Each foot of a toy robot holds a greased gearbox, and this piece closes its open side, 63.5 × 28.3 mm, over the gears and the motor. From the axis of the 2.5 mm axle, which turns through it under 17 N, three fixed 1.5 mm pins lie 2.4 mm ahead and 9.7 up, 10.4 ahead and 10.7 up, and 14.1 ahead and 3.6 up; they reach 0.9 mm below the closing plane, and their gears begin 0.2, 3.9 and 6.4 mm above it. The case has 4.3 mm spigots with pilots for 2.6 mm screws 24.2 mm ahead, at 11.6 up and 4.4 below, and outside the lid a free roller with a 4 mm bore, 4 mm wide, turns 49.5 ahead and 6 below under 12 N, while the sole has 4 mm sockets in line with it and at 31 ahead and 5 below; 200,000 a year.

One ABS moulding serves as cover, bearing plate and mount.

- The plate is 1.8 mm thick. The axle runs in a hole of 2.62 mm, where 17 N / (2.5 × 1.8) gives under 4 MPa.
- The pins find blind holes of 1.65 mm with coned mouths. The 0.15 mm of room is there so that all three fit when the lid goes on by hand, though they enter one after another, the one in the highest boss first; the holes' floors keep the pins in.
- Bosses of 4.2 mm rise round the two pins whose gears start higher. They stop 0.15 mm short of the gears, so they set the end play. They don't support the pins close to the load: draft opens the holes to 1.75 and 1.8 mm at the bosses' tops, so a pin that gives way bears first at its tip, near the floor. The third gear runs just above the plate itself.
- Two sockets of 4.46 mm take the case's spigots and set the lid's position; the screws only clamp.
- Outside, two tapered pegs of about 3.8 mm, 7.6 mm long, enter the sole. The front one is also the roller's axle: 12 N at 2.25 mm bends it with about 5 MPa, even without the sole's support.

CAD program (FreeCAD, mm):

```python
"""Case lid. z = 0 is the closing plane, with the gears above it; -x is ahead, and y is the height above the floor. The axle's axis stands at x = 20.5, y = 12."""

import math
import FreeCAD as App
import Part
from FreeCAD import Vector

DRAFT = 1.0  # degrees
BOSS_DRAFT = 0.6
PLAY = 0.15  # a side, between mouldings that run on each other
LEAD_IN = 0.3  # chamfer where one piece enters another
TALL = 48  # well above the lid, where cutters end
CLEAR_D = 2.9
SPIGOT_D, SPIGOT_H = 4.3, 0.8  # the case's spigots, which enter the lid and locate it
SOCKET_D = SPIGOT_D + 0.16
MODULE = 0.5
PINION, WHEEL, LAST_PINION, OUTPUT = 8, 24, 10, 30  # teeth
TYRE_D = 24
AXLE_D = 2.5
PIN_D = 1.5
PIN_L = 16
RUNNING = 0.12  # a bore that turns on steel is so much larger
PIN_ROOM = 0.15
AXLE = Vector(20.5, TYRE_D / 2, 0)
STAGE_WAYS = [App.Rotation(Vector(0, 0, 1), a) for a in (104, 173, 242)]  # from the axle to the third gear, on to the second, on to the crown wheel
THIRD = AXLE + STAGE_WAYS[0].multVec(Vector(MODULE * (LAST_PINION + OUTPUT) / 2, 0, 0))
SECOND = THIRD + STAGE_WAYS[1].multVec(Vector(MODULE * (PINION + WHEEL) / 2, 0, 0))
CROWN = SECOND + STAGE_WAYS[2].multVec(Vector(MODULE * (PINION + WHEEL) / 2, 0, 0))
CASE_IN = 15.2
CASE_T = 1.8
CASE_TOP = 30.7
CASE = [(-33.4, 4), (12.5, 4), (16.5, 2.4), (24.5, 2.4), (30.1, 8), (30.1, 15.5), (25.3, 25.5), (20, CASE_TOP), (7, CASE_TOP), (2, 27.1), (-25, 27.1), (-33.4, 20.5)]
CASE_SCREWS = [(-3.7, 23.6), (-3.7, 7.6)]
ROLLER_D = 12
CASE_PEG_D = 3.8
CASE_PEG_L = 7.6
ROLLER, CASE_MOUNT = (-29, ROLLER_D / 2), (-10.5, 7)
CROWN_AT = (6.4, 10.45, 11.9)
SECOND_AT = (3.9, 6.8, 8.8)


def moved_out(points, by):
    """The corners of a closed line drawn so far to its right."""
    out = []
    for k, p in enumerate(points):
        before = (p - points[k - 1]).normalize()
        after = (points[(k + 1) % len(points)] - p).normalize()
        mitre = (before + after) * (1 / (1 + before.dot(after)))
        out.append(p + Vector(mitre.y, -mitre.x, 0) * by)
    return out


def prism(outline, low, high, draft=DRAFT):
    """The outline, true on the seam, drawn along the pull. It narrows upward by draft, or widens if that is negative."""
    points = [Vector(x, y, 0) for x, y in outline]
    rims = []
    for z in (low, high):
        ring = [p + Vector(0, 0, z) for p in moved_out(points, -z * math.tan(math.radians(draft)))]
        rims.append(Part.makePolygon(ring + ring[:1]))
    return Part.makeLoft(rims, True, True)


def post(at, d, low, high, draft=0.0):
    """A round post or hole along the pull, d across at its lower end."""
    base, change = Vector(at[0], at[1], low), (high - low) * math.tan(math.radians(draft))
    if draft:
        return Part.makeCone(d / 2, d / 2 - change, high - low, base)
    return Part.makeCylinder(d / 2, high - low, base)


def mouth(at, d, z, size=LEAD_IN):
    """Cutter for the lead-in of a hole that starts at z and runs down along the pull."""
    return Part.makeCone(d / 2 + size + 0.1, d / 2 - 0.1, size + 0.2, Vector(at[0], at[1], z + 0.1), Vector(0, 0, -1))


def pointed(solid, size=LEAD_IN):
    """A post with a lead-in on its lower end."""
    low = min(e.CenterOfMass.z for e in solid.Edges)
    return solid.makeChamfer(size, [e for e in solid.Edges if e.CenterOfMass.z < low + 0.01])


PINS = [(p.x, p.y) for p in (CROWN, SECOND, THIRD)]
PIN_LOW = CASE_IN - 0.1 - PIN_L


def case_pegs(low):
    """Pegs that the sole holds the gearbox by; the front one carries the roller."""
    return [pointed(post(at, CASE_PEG_D - 0.08, low, low + CASE_PEG_L, -BOSS_DRAFT)) for at in (ROLLER, CASE_MOUNT)]


lid = prism(CASE, low=-CASE_T, high=0, draft=-0.5)
posts = [post(at, 4.2, -0.5, heights[0] - PLAY, DRAFT) for at, heights in zip(PINS, (CROWN_AT, SECOND_AT))]
lid = lid.multiFuse(posts + case_pegs(-CASE_T - CASE_PEG_L)).removeSplitter()

cutters = [post(at, PIN_D + PIN_ROOM, PIN_LOW - 0.1, TALL, -BOSS_DRAFT) for at in PINS]
cutters += [post((AXLE.x, AXLE.y), AXLE_D + RUNNING, -5, 5)]
cutters += [mouth(at, PIN_D + PIN_ROOM + 0.04, z, size) for at, z, size in zip(PINS, (CROWN_AT[0] - PLAY, SECOND_AT[0] - PLAY, 0), (0.4, 0.4, LEAD_IN))]
cutters += [post(at, CLEAR_D, -5, 5) for at in CASE_SCREWS]
cutters += [post(at, SOCKET_D, -SPIGOT_H - 0.05, 1) for at in CASE_SCREWS]
for cutter in cutters:
    lid = lid.cut(cutter)

result = lid.removeSplitter()
Part.show(result)
```
